Needed: the magnet body of a spring-applied brake in a robot joint, 400 a year. It houses the coil, backs the springs and passes up to 5.2 N m to the housing. z is in mm from the joint's mounting face, rearward positive.

It sits on a housing face at z -11.5, in a recess 84 across and 1.5 deep, with three M3 threads on a 75 circle, first at 75°, and a 3 mm pin at 90° that stands 2.5 proud. Inside 69.6 across, the face is open for a bearing retainer, which ends at z -12. The armature lies at z 3.7 and is pulled 0.2 toward the body, against 210 N of springs.

The potted coil is a ring 54.2 x 66.8 x 11; its 2.4 lead leaves at 270°. Six springs, 5.5 across and 13.2 long with the brake closed, stand on the 75 circle, first at 45°. Three 5.5 posts, first at 15°, have their feet at z 1.5, and their M3 screws reach z -4.7. A shaft 39.6 across spins in the middle.

The body is the coil's magnetic path, so it is soft steel, S235, turned from tube and zinc plated. The pole face must lie 0.2 short of the armature, at z 3.5, which makes it 15 long.

The coil groove runs from 54 to 67 across and 11.5 deep, so the coil lies 0.5 below the face. The floor under it is 3.5 thick. Holding 210 N takes about 0.53 mWb, and through π x 54 x 3.5 = 594 mm² that is 0.9 T, well short of saturation.

Springs, posts, screws and pin share the 75 circle in the wide outer pole. The spring pockets are 13 deep. Post seats are 2 deep, with M3 threads below. The fixing screws' heads sink 4, clear of the armature.

The lead slot is 4 wide and open to the pole face, so the coil drops in with its lead attached. A 44 bore clears the shaft by 2.2.

CAD program (build123d, mm):

```python
"""Brake body."""

from math import dist
from build123d import *

SLIP = 0.03  # pilots, off the shaft
SEAM = 0.2
LEAD_IN = 0.3
EDGE = 0.5
PITCH = {2: 0.4, 2.5: 0.45, 3: 0.5, 4: 0.7, 5: 0.8}
CLEARANCE = {2: 2.2, 2.5: 2.9, 3: 3.4, 5: 5.5}
DOWEL_D = 3
DOWEL_HOLE = 3.5
DOWEL_LOOSE = 3.1  # the hole that the pin enters: it only clocks the piece, which its spigot centres
DOWEL_DRILL, DOWEL_DRILL_DEPTH = 2.8, 4.2
LEAD_GROOVE = (93, 1, 270)
BRAKE_POSTS = (75, 3, 15)
BRAKE_BOLTS = (75, 3, 75)
BRAKE_SPRINGS = (75, 6, 45)
BRAKE_DOWEL = (75, 1, 90)
FRONT_BEARING = (40, 52, 7)  # 6808
TIE_HEAD_ROOM = 6
FRONT_BEARING_Z = -22
RETAINER_Z = FRONT_BEARING_Z + FRONT_BEARING[2]
RETAINER_T = 3
RETAINER_ROOM = 0.5  # between the bearing retainer and the body, so that the body seats on the housing face alone
BRAKE_Z = RETAINER_Z + RETAINER_T + RETAINER_ROOM
BRAKE_D, BRAKE_BORE, BRAKE_T = 84, 44, 15
COIL_BORE, COIL_D, COIL_DEPTH = 54, 67, 11.5
LEAD_SLOT, LEAD_SLOT_W, LEAD_SLOT_DEPTH = (COIL_D - 1, *LEAD_GROOVE[1:]), 4, 5  # open to the pole face, so that the coil drops in with its lead
POLE_Z = BRAKE_Z + BRAKE_T
POST_SEAT_D = 5.6
POST_THREAD = 7.5
POST_Z, BRAKE_SCREW_Z = POLE_Z - 2, POLE_Z - 4
POCKET_D, POCKET_DEPTH = 6, 13
BRAKE_BODY = (
    [(BRAKE_D - SLIP, BRAKE_Z, EDGE), (BRAKE_D - SLIP, POLE_Z, LEAD_IN)],
    [(BRAKE_BORE, BRAKE_Z, LEAD_IN), (BRAKE_BORE, POLE_Z, LEAD_IN)])


def angles(circle):
    _, count, first, *step = circle
    return [first + k * (step[0] if step else 360 / count) for k in range(count)]


def on(circle, z, facing=1):
    """The places of a hole circle on a face at z that looks rearward (1) or forward (-1)."""
    return [Rot(0, 0, angle) * Pos(circle[0] / 2, 0, z) * Rot(0 if facing > 0 else 180, 0, 0) for angle in angles(circle)]


def contours(section):
    """The outer and the inner contour of a turned section, with their chamfers worked in."""
    outer, inner = section
    loop, points = [*outer, *inner[::-1]], []
    for k, (d, z, *edge) in enumerate(loop):
        ends = [(d, z)]
        if edge:
            ends = []
            for next_d, next_z, *_ in (loop[k - 1], loop[(k + 1) % len(loop)]):
                share = edge[0] / dist((d / 2, z), (next_d / 2, next_z))
                ends.append((d + (next_d - d) * share, z + (next_z - z) * share))
        points.append(ends)
    return sum(points[:len(outer)], []), sum(points[len(outer):], [])[::-1]


def half_section(section):
    outer, inner = contours(section)
    with BuildSketch(Plane.XZ) as sketch:
        Polygon(*[(d / 2, z) for d, z in outer + inner[::-1]], align=None)
    return sketch.sketch


def ring_section(bore, outside, z, length, chamfer=0):
    edge = (chamfer,) if chamfer else ()
    return half_section([[(d, z, *edge), (d, z + length, *edge)] for d in (outside, bore)])


def tap_drill_depth(m, thread):
    return thread + 3 * PITCH[m]


def tapped_hole(m, thread, through=False):
    """A chamfered thread at each current location; a blind one runs out in its tap drill."""
    core, floor = m - PITCH[m], thread if through else tap_drill_depth(m, thread)
    wall = [(m, -thread)] if through else [(core, -floor), (core, -thread), (m, -thread)]
    with BuildPart() as hole:
        revolve(half_section(([*wall, (m, -LEAD_IN), (m + 4 * LEAD_IN, LEAD_IN)], [(0, -floor), (0, LEAD_IN)])), Axis.Z)
    add(hole.part, mode=Mode.SUBTRACT)


def dowel_hole(d):
    """A reamed hole that runs out in its pilot drill."""
    CounterSinkHole(d / 2, DOWEL_D / 2 + SEAM, DOWEL_HOLE, 90)
    Hole(DOWEL_DRILL / 2, DOWEL_DRILL_DEPTH)


def rim_notches(circle, width):
    """Round-ended slots that run from a hole circle out through the rim."""
    with BuildSketch() as sketch:
        with Locations(*on(circle, 0)):
            SlotCenterPoint((5, 0), (0, 0), width)
    return sketch.sketch


with BuildPart() as body:
    revolve(half_section(BRAKE_BODY), Axis.Z)
    revolve(ring_section(COIL_BORE, COIL_D, POLE_Z - COIL_DEPTH, COIL_DEPTH), Axis.Z, mode=Mode.SUBTRACT)
    extrude(Pos(Z=POLE_Z) * rim_notches(LEAD_SLOT, LEAD_SLOT_W), amount=-LEAD_SLOT_DEPTH, mode=Mode.SUBTRACT)
    with Locations(*on(BRAKE_SPRINGS, POLE_Z)):
        Hole(POCKET_D / 2, POCKET_DEPTH)
    with Locations(*on(BRAKE_POSTS, POLE_Z)):
        Hole(POST_SEAT_D / 2, POLE_Z - POST_Z)
    with Locations(*on(BRAKE_POSTS, POST_Z)):
        tapped_hole(3, POST_THREAD)
    with Locations(*on(BRAKE_BOLTS, POLE_Z)):
        CounterBoreHole(CLEARANCE[3] / 2, TIE_HEAD_ROOM / 2, POLE_Z - BRAKE_SCREW_Z)
    with Locations(*on(BRAKE_DOWEL, BRAKE_Z, -1)):
        dowel_hole(DOWEL_LOOSE)

result = body.part
```
